A spring-opened hand tool has to stay shut in its pouch. Squeezed shut, two link pins on its side stand 34.6 mm apart; released, the spring draws them together with about 40 N. Your part holds them apart and is swung in and out by the thumb.

Heights are from the outer face of the handle wall, positions from the upper pin:

- Upper pin, your pivot: 6.35 mm shank, head's underside at 2.15 mm. A wave washer 0.65 mm high lies on the wall beneath your part and supplies drag.
- Lower pin: hexagon head 9 mm across flats, from 0 to 3.8 mm high, one flat facing the upper pin when shut.
- Jaw bolt's head: 26 mm away, 11 mm across flats, 1.75 mm high. Your part passes over it when off.
- A raised ear round the handle pivot, 20.5 mm away and about 10 mm in radius, must not be fouled during the stroke.

Latching is a swing of about 42°. Rain and dirt are normal. Make 20,000 a year.

The pins are drawn toward each other, so the simplest hold is a strut between them. It is blanked from 1.5 mm C45 strip, formed, pierced, hardened and nickel-plated. That thickness fills the room between washer and pin head.

- **Length:** 34.6 − 4.5 − 0.15 ≈ 30.0 mm from the hole's centre to the end. The 0.15 mm lets it swing in while the tool is squeezed.
- **Seat:** the square end spans both sides of the line between the pins, so the load runs through the pivot and does not throw the latch out.
- **Step:** the end is raised 1.8 mm, its underside at 2.45 mm. That clears the jaw bolt's head by 0.7 mm and still overlaps the lower pin's head by about 1.3 mm.
- **Thumb tab:** turned up 88° on the front side to 7.5 mm above the underside, with a 2 mm relief beside the bend.
- **Outline:** the rear edge curves in below the pivot, for room beside the ear; the hole is 6.5 mm.

The part in CadQuery (millimetres):

```python
"""Latch. The origin is on the upper pin's axis, at the underside that lies on the wave washer, 0.65 mm above the handle wall.
z points away from the wall, the strut runs along -y, and the jaw bolt is on the -x side."""

from math import atan2, cos, degrees, radians, sin, tan
import cadquery as cq


def polar(length, angle, start=(0, 0)):
    return (start[0] + length * cos(radians(angle)), start[1] + length * sin(radians(angle)))


def slope(angle):
    return tan(radians(angle))


def corner(sketch, point):
    return sketch.reset().vertices(cq.selectors.NearestToPointSelector((*point, 0)))


def rounded_polygon(points):
    """A face through (x, y) or (x, y, corner radius)."""
    outline = cq.Sketch().face(cq.Wire.makePolygon([cq.Vector(*p[:2]) for p in points], close=True))
    for x, y, radius in (p for p in points if len(p) == 3):
        outline = corner(outline, (x, y)).fillet(radius)
    return outline.reset()


def rounded_end(curve, end, point, radius):
    """The corner between a curve's end (0 or 1) and the line from there to a point, rounded on the curve's right:
    the place along the curve where the arc meets it, the arc's middle, and its end on the line."""
    tip = curve.positionAt(end)
    along = (cq.Vector(*point) - tip).normalized()
    near, far = end, 0.5
    for _ in range(50):
        place = (near + far) / 2
        tangent = curve.tangentAt(place)
        centre = curve.positionAt(place) + cq.Vector(tangent.y, -tangent.x) * radius
        foot = tip + along * (centre - tip).dot(along)
        if (centre - foot).Length < radius:
            near = place
        else:
            far = place
    return place, centre + (tip - centre).normalized() * radius, foot


LINK_HOLE = 6.5
LINK = {"shank": LINK_HOLE - 0.15, "flats": 9, "head": 3.8, "thread": 5, "pitch": 0.8, "tail": 9, "key": 0.45}
JAW_DEPTH = 35
THROAT = 12
FRONT = -THROAT - JAW_DEPTH
FACE = 0.2  # with the jaws parallel, each one's face is so far from the tool's middle plane; shut, they meet at the front edge
JAW_ARM = 26
JAW_ARM_ANGLE = 41.5
LATCH_T = 1.5
LATCH_PLAY = 0.15  # squeezed shut, its end clears a flat of the lower link bolt's head by so much
LATCH_FRONT = [(-9.3, -10), (-7.3, 0), (-4.3, 8)]
LATCH_REAR, LATCH_TOE = [(10.5, 6), (5.6, -0.8), (2.3, -10), (1.7, -18), (1.8, -25)], 3.3
RAISE, RAISE_ANGLE = 1.8, 30
RAISE_X, RAISE_Y = -1.5, (-9, -18)
TAB_X, TAB_Y, TAB_HEIGHT, TAB_R, TAB_ANGLE, TAB_BEND = -7.7, -14.5, 7.5, 3.5, 88, 1.5 * LATCH_T
END_FLAT, END_SLANT = 2.6, 12  # ahead of its seat on the bolt's head, the end slants back toward the tab
RELIEF = 2  # the notch beside the tab runs in to where its bend begins
JAW_SHUT = degrees(atan2(-FACE, -FRONT))
STRUT = 2 * polar(JAW_ARM, JAW_ARM_ANGLE - JAW_SHUT)[1] - LINK["flats"] / 2 - LATCH_PLAY


def latch_form(level):
    """All that lies under the latch's lower face (level 0) or its upper face (level LATCH_T)."""
    high, flat = RAISE + level, TAB_X + TAB_BEND + 0.1
    root = TAB_X - (LATCH_T - level) * slope(TAB_ANGLE / 2)
    top = polar(12, 180 - TAB_ANGLE, (root, high))
    grow = level * slope(RAISE_ANGLE / 2)
    left, right, step = -20 - grow, 15 + grow, RAISE_X + grow
    front, middle, back = -40 - grow, RAISE_Y[1] + grow, RAISE_Y[0] + grow
    raised = rounded_polygon([(left, front, 5 + grow), (right, front, 5 + grow), (right, middle, 5 + grow),
                              (step, middle, 2 - grow), (step, back, 4 + grow), (left, back, 5 + grow)])
    tab = rounded_polygon([(-25, 0), (flat, 0), (flat, high), (root, high, TAB_BEND + LATCH_T - level),
                           top, (-25, top[1])])
    foot = cq.selectors.BoxSelector((-24, -44, level - 0.1), (24, 44, level + 0.1), boundingbox=True)
    return (
        cq.Workplane("XY", origin=(0, 0, level - 1))
        .placeSketch(raised)
        .extrude(RAISE + 1)
        .faces(">Z").edges().chamfer(RAISE, RAISE / slope(RAISE_ANGLE))
        .union(cq.Workplane("XY", origin=(0, 0, level)).rect(50, 90).extrude(-10))
        .faces(">Z").edges().fillet(TAB_BEND + level)
        .edges(foot).fillet(TAB_BEND + LATCH_T - level)
        .union(cq.Workplane("XZ", origin=(0, TAB_Y + RELIEF / 2, 0)).placeSketch(tab).extrude(22))
    )


toe, outside = (LATCH_TOE, -STRUT), TAB_X - TAB_HEIGHT
relief = [(TAB_X + TAB_BEND, TAB_Y), (TAB_X + TAB_BEND, TAB_Y + RELIEF)]
low, tab_end = TAB_HEIGHT - TAB_R, (-END_FLAT - TAB_X) * slope(END_SLANT) - STRUT

rear = cq.Edge.makeSpline([cq.Vector(*p) for p in (*LATCH_REAR, toe)])
rear_start, rear_middle, rear_foot = rounded_end(rear, 0, LATCH_FRONT[-1], 1.8)
toe_start, toe_middle, toe_foot = rounded_end(rear, 1, (-END_FLAT, -STRUT), 0.8)
rear_point, toe_point = rear.positionAt(rear_start), rear.positionAt(toe_start)

plan = (
    cq.Workplane("XY")
    .add(rear.trim(rear.paramAt(rear_start), rear.paramAt(toe_start)))
    .toPending()
    .moveTo(toe_point.x, toe_point.y)
    .threePointArc(toe_middle, toe_foot)
    .polyline([(-END_FLAT, -STRUT), (TAB_X, tab_end), (outside, tab_end), (outside, TAB_Y), *relief, LATCH_FRONT[0]],
              includeCurrent=True)
    .threePointArc(*LATCH_FRONT[1:])
    .lineTo(rear_foot.x, rear_foot.y)
    .threePointArc(rear_middle, rear_point)
    .wire()
    .moveTo(0, 0)
    .circle(LINK_HOLE / 2)
    .extrude(TAB_HEIGHT + 1)
)
for p, radius in ((LATCH_FRONT[0], 1.8), (LATCH_FRONT[-1], 1.8), (relief[0], 0.8), (relief[1], 0.8)):
    plan = plan.edges(cq.selectors.NearestToPointSelector((*p, (TAB_HEIGHT + 1) / 2))).fillet(radius)

side = rounded_polygon([(15, -1), (15, low), (TAB_Y + 0.1, low), (TAB_Y - 1, TAB_HEIGHT, TAB_R),
                        (tab_end + 1, TAB_HEIGHT, TAB_R), (-0.1 - STRUT, low), (-0.1 - STRUT, -1)])

result = (
    latch_form(LATCH_T)
    .cut(latch_form(0))
    .intersect(plan)
    .intersect(cq.Workplane("YZ").placeSketch(side).extrude(20, both=True))
)
```
